Eight dosing valves stand in a row, 9 mm apart, in a microplate dispenser, and each is opened by a coil that needs a former for 1,150 turns of 0.08 mm enamelled copper wire. The former stands on a circuit board, with the valve's 4 mm steel tube up its middle and the housing's roof 10.4 mm above the board; two 0.6 mm terminal pins, 3.45 mm from the axis on either side and across the row, run from it into the board, and the wire's ends are wrapped on them above the board and soldered. It works in a dry housing, carries only the pull of the winding, and warms with a coil of about 86 Ω that holds at 0.1 A; 2,400 are needed a year.

Space between neighbours decides this part. Flanges of 8.5 mm leave 0.5 mm in the 9 mm pitch. The bore is 4.1 mm for the 4 mm tube, and a wall of only 0.6 mm keeps the wire close to it.

Between the 1 mm flanges lies a space 7.5 mm long and 1.6 mm deep, or 12 mm². The copper takes 1,150 × 0.005 = 5.8 mm², about half, which leaves room for enamel and the gaps between round wires.

I turn it from PEEK. It stays stiff in so thin a wall, bears the heat of soldering at the pins, and does not mind the 0.1² × 86 = 0.86 W of the held coil.

The lower flange has three 0.65 mm holes, two for the pins and one for the wire's first end. The last end could not use such a hole. At about 0.09 mm over the enamel the turns fill 1,150 × 0.09² = 9.3 mm², or 1.2 mm of the depth, and so cover the flange to 3.9 mm from the axis, while the holes end at 3.8 mm. At 220° the flange therefore has a slot 0.65 mm wide, open to its rim at 4.25 mm, so that the last end can drop in from outside. A collar under the flange holds it 0.5 mm off the board, where the ends are wrapped. The whole is 10 mm tall, 0.4 mm below the roof.

CAD program (FreeCAD, mm):

```python
"""Bobbin. The wire's first end passes a hole of the flange, and the last a slot that is open to the rim.
Both are wrapped on the pins under the flange, where a collar keeps room."""

import FreeCAD as App
import Part
from FreeCAD import Vector

X = Vector(1, 0, 0)
Z = Vector(0, 0, 1)
BOBBIN_H = 10
COIL_PIN_X = 3.45


def rods(places, way, d, length):
    return [Part.makeCylinder(d / 2, length, p, way) for p in places]


def turned(points):
    """A profile of (radius, z) revolved about z."""
    corners = [Vector(r, 0, z) for r, z in points]
    profile = Part.Face(Part.makePolygon(corners + corners[:1]))
    return profile.revolve(Vector(0, 0, 0), Z, 360)


part = turned([(2.05, 0), (2.65, 0), (2.65, 0.5), (4.25, 0.5), (4.25, 1.5), (2.65, 1.5), (2.65, BOBBIN_H - 1), (4.25, BOBBIN_H - 1), (4.25, BOBBIN_H), (2.05, BOBBIN_H)])
part = part.cut(rods([App.Rotation(Z, angle).multVec(X * COIL_PIN_X) for angle in (0, 40, 180, 220)], Z, 0.65, 1.5))
slot = Part.makeBox(1, 0.65, 1.5, Vector(COIL_PIN_X, -0.65 / 2, 0))  # from the hole at 220 degrees to the rim, past the full winding
slot.rotate(Vector(0, 0, 0), Z, 220)
part = part.cut(slot)

result = part
Part.show(result)
```
